Design the lid of a grease-filled worm gear case inside a robot's hull. It also supports the output shaft beside the worm wheel. Heights are measured along the shaft from the wheel's mid-plane.

- The case ends at 22 mm, with a bore of 74.8 mm, chamfered 0.5 mm at its mouth, and M3 threads at (-29, 31), (29, 31) and (0, -41.5) from the shaft's axis.
- The 25 mm shaft runs in a 6905 bearing (25 x 42 x 9) with a rubber seal on each side. A hub on the shaft meets the bearing's inner ring at 14 mm.
- The wheel is 74 mm across and reaches 7 mm. The worm, 22.5 mm across, crosses 42.5 mm from the shaft's axis.
- The shaft passes on through the lid.
- At the overload limit of 120 N m the shaft presses on this bearing with about 2.7 kN sideways. The worm also thrusts the hub against it with up to 1 kN along the shaft.
- Yearly need: 100.

The lid must place a bearing accurately and carry 2.7 kN, so it is milled from solid 6061-T6 and anodised, with the seats masked.

The bearing sits in a boss 48 mm across that reaches down into the case, from 22 to 14 mm. It passes the worm, whose nearest edge is 31 mm from the axis. The seat is 9 mm deep and ends at a lip with a 37 mm hole, which keeps the outer ring in and lets the shaft through.

A ring 74.76 mm across and 3 mm deep centres the lid in the case and takes the side load, so the three screws don't. Its middle lies only 2 mm from the bearing's, so the load tilts the lid with just 5.4 N m.

The plate closes the case and carries the bearing's loads from the boss to the ring and the screws. The screws stand unevenly round the shaft, so the thrust puts 428 N on the one at (0, -41.5) and 286 N on each of the others, which is little for an M3. With a lever of 17.5 mm to the boss, and spread over the 57 mm of the boss's edge nearest to that screw, the 428 N bend the 2.5 mm plate to about 125 MPa. The tilt adds up to 70 MPa and the side load 23 MPa. That makes about 220 MPa, and 6061-T6 yields at 240 MPa or more, so 2.5 mm is enough. Where the bend gathers in front of the screw, the plate still bears half as much again between first yield and giving way.

The plate covers 1.6 mm of the case's flat rim all round, with a small ear at each screw. Flange sealant shuts this seam, and the bearing's own seals keep the grease in at the shaft.

CAD program (OpenSCAD, mm):

```openscad
// Gear case lid. Shuts the worm gear case and carries its output shaft beside the wheel.

$fn = 192;

TUBE_D = 44;
CHAMBER_D = 74.8;
LID_SCREWS = [[-29, 31], [29, 31], [0, -41.5]];
LID_BEARING_Z = 14;
LID_T = 2.5;
TIGHT = 0.02;  // a bearing's seat, N7
CLEAR = 3.4;  // M3
eps = 0.01;

face = TUBE_D / 2;

// A bore with a 90 degree lead-in.
module chamfered(d, depth, mouth = 0.5) {
    translate([0, 0, -eps]) {
        cylinder(d = d, h = depth + eps);
        cylinder(r1 = d / 2 + mouth + eps, r2 = d / 2 - 0.2, h = mouth + 0.2 + eps);
    }
}

module sleeve(bore, outside, z0, z1) {
    rotate_extrude()
        translate([bore / 2, z0])
            square([(outside - bore) / 2, z1 - z0]);
}

module shape() {
    offset(r = -4.5) offset(delta = 4.5) {
        circle(r = 39.5);
        for (p = LID_SCREWS)
            translate(p) circle(r = 4);
    }
}

module lid() {
    difference() {
        union() {
            translate([0, 0, face])
                linear_extrude(LID_T) shape();
            translate([0, 0, LID_BEARING_Z])
                cylinder(d = 48, h = face - LID_BEARING_Z + eps);
            sleeve(70, CHAMBER_D - 0.04, face - 3, face + eps);
        }
        translate([0, 0, LID_BEARING_Z])
            chamfered(42 - TIGHT, 9);
        translate([0, 0, face])
            cylinder(d = 37, h = 4);
        for (p = LID_SCREWS)
            translate([p[0], p[1], face - eps])
                cylinder(d = CLEAR, h = LID_T + 2 * eps);
    }
}

lid();
```
